A clear wire cover with a flat underside, 30.5 mm long and 8 mm wide, has to stay on the top face of a quadcopter arm. The cover's long edges are rounded to 0.6 mm, so the flat itself is 6.8 mm wide. The arm is routed sheet, at least 9.5 mm wide there, and it shakes with the motor. Design what joins the two. The builder fits it at home without tools or drying time, and no holes may be made in the arm. The load is only the cover, the wires and an occasional knock. Four go in each kit, 4,000 a year.

Screws would need holes and liquid glue would need drying time, so the joint is a strip of acrylic foam with adhesive on both faces. At 0.5 mm thick the foam can take up small unevenness in the sheet and the tube, and it gives a little when the arm shakes.

The strip is 30.5 x 8 mm, the cover's full footprint, which gives 244 mm² of area on the arm and stays inside its 9.5 mm. The cover's flat takes 30.5 x 6.8 = 207 mm² of that, still ample for so light a load. The strip's corners are rounded to 0.5 mm. It is blanked from roll on a steel-rule die, a cheap tool that suits a plain outline at 4,000 a year. A liner protects the adhesive until the builder peels it off.

The model, in FreeCAD:

```python
"""Cover tape."""

import FreeCAD as App
import Part
from FreeCAD import Vector

COVER_L = 30.5
COVER_W = 8
TAPE_T, TAPE_R = 0.5, 0.5

tape = Part.makeBox(COVER_L, COVER_W, TAPE_T, Vector(-COVER_L / 2, -COVER_W / 2, 0))
corners = [
    e for e in tape.Edges
    if e.BoundBox.XLength < 0.01 and e.BoundBox.YLength < 0.01
]
tape = tape.makeFillet(TAPE_R, corners)

result = tape
Part.show(result)
```
